This wheel drives one rubber track of a washing robot: a T10 timing belt, 70 mm wide and 1,080 mm long, that runs round it and an equal idler 410 mm away, with a V guide on its inside, 13 mm wide, 8 mm high and with 20° flanks. Torque, 7.6 N m at most, comes through an aluminium hub with a straight knurl 28 mm across and 70 mm long, between a 34 mm flange and a 32 mm washer; the belt loads the wheel with 250 N, and perhaps 770 N in hot sun. It runs wet and gritty at 75 rpm, and 600 are needed a year, besides 600 idlers that could start from the same blank.

The belt leaves (1,080 - 2 × 410) / 10 = 26 teeth for the wheel. Acetal runs wet without corroding and takes up little water, and 1,200 blanks a year with the idlers justify a mould.

- **Teeth.** Acetal shrinks about 2 % in the mould, 1.6 mm on this diameter, so the teeth are moulded with stock, hobbed, and turned to 80.9 mm.
- **Width.** The rim is 74 mm wide, 2 mm more than the belt on each side. Hub and spokes are 70 mm wide, to suit the knurl's length.
- **Guide groove.** It has 0.5 mm of play round the guide and is formed by two slides.
- **Walls.** Ten 2.6 mm spokes and a 2.4 mm middle web join hub and rim. Similar thin walls cool evenly, and 1.3 mm fillets ease the corners. Draft of 0.6° runs from the middle to both faces.
- **Bore.** At 27.6 mm it is 0.4 mm smaller than the knurl, which stands 0.2 mm deep in the acetal and carries the torque. At 60 °C, 40 °C warmer than at assembly, the acetal has grown 28 × 40 × (110 - 23) / 1,000,000 = 0.10 mm more than the aluminium: a bore only 0.09 mm smaller than the knurl would lose its grip, and the wheel could slip on its hub. In this one the knurl still stands 0.15 mm deep when hot.

The model, in CadQuery:

```python
"""Drive wheel."""

from math import asin, atan2, cos, degrees, hypot, radians, sin, tan
import cadquery as cq

LEAD_IN = 0.5
GRIP = 0.4  # by which the bore is smaller than the knurl, which so keeps its hold in warm acetal
GUIDE_W, GUIDE_H, GUIDE_FLANK, GUIDE_PLAY = 13, 8, 20, 0.5  # the belt's K13 V guide runs in the wheel's groove
WHEEL_TEETH, WHEEL_R, WHEEL_W, WHEEL_ROOT = 26, 40.5, 74, 37.5
WHEEL_OD, GAP_MOUTH, GAP_FLOOR = 80.9, 5.9, 4.1  # a T10 pulley, parallel over its whole width
WHEEL_RIM, WHEEL_WEB, SPOKES, SPOKE_T, DRAFT = 35, 2.4, 10, 2.6, 0.6
POCKET_R, CHANNEL_R = SPOKE_T / 2, 2  # fillets where spokes, hub, web and rim meet, and the round over the guide's channel
WHEEL_HUB, CHANNEL_WALL = 33.6, 3
HUB_L = 70
KNURL_D = 28


def polar(length, angle):
    return length * cos(radians(angle)), length * sin(radians(angle))


def guide_half(depth, play=0):
    """Half the width of the guide or, with play, of its groove, so far in from the belt's inner face, between its teeth."""
    return GUIDE_W / 2 + play - depth * tan(radians(GUIDE_FLANK))


def revolved(points):
    """The solid of revolution about Z of the section with the points (r, z)."""
    return cq.Workplane("XZ").polyline(points).close().revolve(360, (0, 0, 0), (0, 1, 0))


WHEEL_RUN = WHEEL_W / 2 * tan(radians(DRAFT))  # of a wall, from the wheel's middle to its face
CHANNEL_FLOOR = WHEEL_R - GUIDE_H - GUIDE_PLAY - CHANNEL_WALL
RIM_FOOT, CHANNEL_KNEE = [(r, guide_half(WHEEL_R - r, GUIDE_PLAY) + CHANNEL_WALL) for r in (WHEEL_RIM, CHANNEL_FLOOR)]


def wheel_pocket():
    """The room between two spokes, with a fillet in every corner."""
    hub, top = WHEEL_HUB / 2, WHEEL_W / 2
    channel_foot = (CHANNEL_FLOOR - 0.2, WHEEL_WEB / 2)

    # the round over the guide's channel
    knee = cq.Vector(*CHANNEL_KNEE)
    back = (cq.Vector(*RIM_FOOT) - knee).normalized()
    on_to = (cq.Vector(*channel_foot) - knee).normalized()
    half = back.getAngle(on_to) / 2
    start = knee + back * (CHANNEL_R / tan(half))
    middle = knee + (back + on_to).normalized() * (CHANNEL_R / sin(half) - CHANNEL_R)
    end = knee + on_to * (CHANNEL_R / tan(half))

    ring = (
        cq.Workplane("XZ")
        .moveTo(hub, WHEEL_WEB / 2)
        .lineTo(hub - WHEEL_RUN, top)
        .lineTo(WHEEL_RIM + WHEEL_RUN, top)
        .lineTo(*RIM_FOOT)
        .lineTo(start.x, start.y)
        .threePointArc((middle.x, middle.y), (end.x, end.y))
        .lineTo(*channel_foot)
        .close()
        .revolve(360 / SPOKES, (0, 0, 0), (0, 1, 0))
    )
    spoke = (
        cq.Workplane("YZ")
        .polyline([(-SPOKE_T / 2, 0), (SPOKE_T / 2, 0), (SPOKE_T / 2 - WHEEL_RUN, top), (WHEEL_RUN - SPOKE_T / 2, top)])
        .close()
        .extrude(WHEEL_R)
    )
    pocket = ring.cut(spoke).cut(spoke.rotate((0, 0, 0), (0, 0, 1), 360 / SPOKES))

    mouth = pocket.faces(">Z").edges().vals()
    smooth = pocket.faces("%TORUS").edges("%CIRCLE").vals()
    corners = [edge for edge in pocket.edges().vals() if not any(edge.isSame(other) for other in mouth + smooth)]
    return pocket.newObject(corners).fillet(POCKET_R)


def toothed_outline():
    """The outline of the pulley's teeth, with a gap on +x."""
    pitch, r = 360 / WHEEL_TEETH, WHEEL_OD / 2
    mouth = degrees(asin(GAP_MOUTH / WHEEL_OD))
    floor, floor_r = degrees(atan2(GAP_FLOOR / 2, WHEEL_ROOT)), hypot(WHEEL_ROOT, GAP_FLOOR / 2)
    teeth = cq.Workplane("XY").moveTo(*polar(r, -mouth))
    for k in range(WHEEL_TEETH):
        angle = pitch * k
        teeth = (
            teeth.lineTo(*polar(floor_r, angle - floor))
            .lineTo(*polar(floor_r, angle + floor))
            .lineTo(*polar(r, angle + mouth))
            .threePointArc(polar(r, angle + pitch / 2), polar(r, angle + pitch - mouth))
        )
    return teeth.close()


# half the wheel, with draft from its middle to its face
half_wheel = toothed_outline().extrude(WHEEL_W / 2)
pocket = wheel_pocket()
for k in range(SPOKES):
    half_wheel = half_wheel.cut(pocket.rotate((0, 0, 0), (0, 0, 1), 360 / SPOKES * k))

# hub and spokes end short of the rim
rim_run = WHEEL_RUN * (HUB_L / 2 - RIM_FOOT[1]) / (WHEEL_W / 2 - RIM_FOOT[1])
half_wheel = half_wheel.cut(
    revolved([(0, HUB_L / 2), (WHEEL_RIM + rim_run, HUB_L / 2), (WHEEL_RIM + WHEEL_RUN, WHEEL_W / 2), (0, WHEEL_W / 2)])
)
wheel = half_wheel.union(half_wheel.mirror("XY"))

# groove for the belt's guide
groove = [(WHEEL_R - depth, guide_half(depth, GUIDE_PLAY)) for depth in (GUIDE_H + GUIDE_PLAY, -1.5)]
wheel = wheel.cut(revolved(groove + [(r, -z) for r, z in groove[::-1]]))

# bore, with a lead-in at each mouth
WHEEL_SEAT = KNURL_D - GRIP
bore = [(0, HUB_L / 2), (WHEEL_SEAT / 2 + LEAD_IN, HUB_L / 2), (WHEEL_SEAT / 2, HUB_L / 2 - LEAD_IN)]
wheel = wheel.cut(revolved(bore + [(r, -z) for r, z in bore[::-1]]))

result = wheel
```
